At each end of a mobile robot, a laser scanner looks out through a horizontal slot, and this piece is the slot's floor. Datum: body centre, Y to that end. Its outer edge joins a 1.5 mm sheet-steel skirt along the body's outline, through (±175, 460) with radius 150 and (±400, 360) with 4.5, ending at Y 1. The slot's rear wall hangs to 1 mm above it, through (±55, 343), (±394, 110) and (±394, 1). The scanner's collar, 94 across, stands in the way at Y 400, with a tail 93 wide that runs back to Y 346 and stands 4 mm above the floor. Lugs with M5 threads carry the piece at (±330, 307.5). The skirt, about 50 N, hangs from it, and both must slide off toward the end of the robot with the scanner in place. 300 a year.

The skirt is steel and has to be welded on all along its edge, so the floor is the same 1.5 mm DC01, laser cut flat. Like thickness keeps the corner seam even and easy to dress. Skirt and floor then stiffen each other, and two M5 screws in 6.5 mm holes carry the 50 N with ease. The wide holes take up what the welding pulls.

The inner edge runs 12 mm behind the slot's rear wall. Seen from outside, the wall's lower gap then ends on sheet and not in the dark of the chassis. In the middle, where the notch takes the sheet away, the collar's tail stands before the gap and hides it, but for 2 mm at each side.

The scanner stays while the skirt leaves, so a round hole won't do. I cut a notch 97 wide, with a round end about the collar and open at the inner edge. It passes the collar with 1.5 mm each side as the piece slides outward.

The part in FreeCAD (millimetres):

```python
"""Slot floor. The origin is the body's centre, but the robot's end lies toward -Y here; the underside is at Z 0."""

import FreeCAD as App
import Part
from FreeCAD import Vector

WIDTH, LENGTH = 800, 920
NOSE_X, SIDE_Y = 175, 360  # corners of the swept-back cheeks
NOSE_R, CORNER_R = 150, 4.5
SKIN = 1.5  # sheet of this floor and of the skirt
SEAM = 2  # between the front and rear halves
LINER_APEX, LINER_SIDE = (55, 343), (394, 110)
WEB_T = 5
BEAM_Y = 290
LUG = 30
LUG_X = 330
SCANNER_Y = 400
SCANNER_COLLAR = 94


def plate(points, thickness):
    """A flat plate through (x, y) or (x, y, corner radius)."""
    corners = [Vector(p[0], p[1], 0) for p in points]
    body = Part.Face(Part.makePolygon(corners + corners[:1])).extrude(Vector(0, 0, thickness))
    for x, y, radius in (p for p in points if len(p) == 3):
        middle = Vector(x, y, thickness / 2)
        body = body.makeFillet(radius, [e for e in body.Edges if e.CenterOfMass.distanceToPoint(middle) < 0.001])
    return body


def left_of(a, b):
    way = Vector(b[0] - a[0], b[1] - a[1], 0).normalize()
    return Vector(-way.y, way.x, 0)


def inset(path, by):
    """The (x, y) corners of a path, moved to its left."""
    moved = []
    for k, point in enumerate(path):
        before = left_of(*path[max(k - 1, 0):][:2])
        after = left_of(*path[min(k, len(path) - 2):][:2])
        at = Vector(point[0], point[1], 0) + (before + after) * (by / (1 + before.dot(after)))
        moved.append((at.x, at.y))
    return moved


def front_half(nose, side, *nose_r):
    right = [(nose[0], -nose[1], *nose_r), (side[0], -side[1], CORNER_R), (side[0], -SEAM / 2)]
    return [(-x, *rest) for x, *rest in right[::-1]] + right


def slot(y1, y2, d, height):
    """A slot along Y between two end centres, y1 below y2."""
    r = d / 2
    edges = [
        Part.Arc(Vector(-r, y1, 0), Vector(0, y1 - r, 0), Vector(r, y1, 0)),
        Part.LineSegment(Vector(r, y1, 0), Vector(r, y2, 0)),
        Part.Arc(Vector(r, y2, 0), Vector(0, y2 + r, 0), Vector(-r, y2, 0)),
        Part.LineSegment(Vector(-r, y2, 0), Vector(-r, y1, 0)),
    ]
    return Part.Face(Part.Wire([e.toShape() for e in edges])).extrude(Vector(0, 0, height))


PLAN = front_half((NOSE_X, LENGTH / 2), (WIDTH / 2, SIDE_Y), NOSE_R)
LINER_PLAN = front_half(LINER_APEX, LINER_SIDE)
SKIRT_SCREWS = [(x, -BEAM_Y - (WEB_T + LUG) / 2) for x in (-LUG_X, LUG_X)]  # reached from above, through holes in the slot's roof

floor = plate(PLAN + inset(LINER_PLAN, 12)[::-1], SKIN)
floor = floor.cut(slot(-SCANNER_Y, 100 - SCANNER_Y, SCANNER_COLLAR + 3, SKIN))
for x, y in SKIRT_SCREWS:
    floor = floor.cut(Part.makeCylinder(6.5 / 2, SKIN, Vector(x, y, 0)))

result = floor.removeSplitter()
Part.show(result)
```
